Side pads keep the nose of a beading machine's rocking arm in line as it slides between two fixed steel ways. From the arm's centre plane, the pad's seat on the nose lies at 50.9 mm and the way's face at 56 mm, with 0.1 mm of play wanted; seat and way overlap over 23 mm of length, the way reaches 54 mm above and below mid-height, and a 90 mm bore behind the seat leaves only 5.9 mm of iron at mid-height. The nose moves 8 mm up and down from there in dust and scale, with weekly grease, and the shaft's gear pushes it sideways, either way, with about 600 N m / 0.064 m × 62 / 418 = 1.4 kN; the yearly need is 120 pads.

Play and seat fix the thickness at 5 mm. I mill the pad from CuSn12 flat, which slides on the steel way with little grease and wears before the arm does.

It is 20 mm long and 88 mm high. At the end of the travel its edge is 44 + 8 = 52 mm from mid-height, so it never runs off the way. Less screw holes and pockets, about 1,260 mm² bears, and 1.4 kN gives 1.1 MPa.

Two M6 countersunk screws hold it. They sit 35 mm above and below the middle, because at mid-height the bore behind the seat leaves only 5.9 mm of iron for a thread. The countersinks put the heads 0.6 mm under the face, so that much bronze can wear off before steel touches the way.

Two pockets, 14 x 6 mm and 1 mm deep, hold grease. They lie across the travel, so each wipes a broad band of the way.

The part in CadQuery (millimetres):

```python
"""Wear pad. Guides the rocker's nose between the ways; its two pockets hold grease.

z = 0 is the seat on the nose, 50.9 mm from the arm's centre plane, and z points to the way.
x runs along the arm, and y along the height, from mid-height.
"""

import cadquery as cq

GREASE_GROOVE = 6
GREASE_DEPTH = 1
PAD_L = 20
PAD_H = 88
PAD_T = 5
PAD_SINK = 0.6
PAD_SCREWS = (-35, 35)
PAD_POCKETS = (-11, 11)
PAD_POCKET_L = 14
CLEAR = {3: 3.4, 4: 4.5, 5: 5.5, 6: 6.6, 8: 9, 10: 11, 12: 13.5, 16: 17.5}
SUNK_HEAD = {size: round(2.24 * size, 1) for size in (5, 6)}

result = (
    cq.Workplane("XY")
    .box(PAD_L, PAD_H, PAD_T, centered=(True, True, False))
    .edges("|Z")
    .fillet(3)
    .faces(">Z")
    .workplane(origin=(0, 0, PAD_T))
    .pushPoints([(0, y) for y in PAD_SCREWS])
    .cskHole(CLEAR[6], SUNK_HEAD[6] + 2 * PAD_SINK, 90)
    .faces(">Z")
    .workplane(origin=(0, 0, PAD_T))
    .pushPoints([(0, y) for y in PAD_POCKETS])
    .slot2D(PAD_POCKET_L, GREASE_GROOVE)
    .cutBlind(-GREASE_DEPTH)
)
```
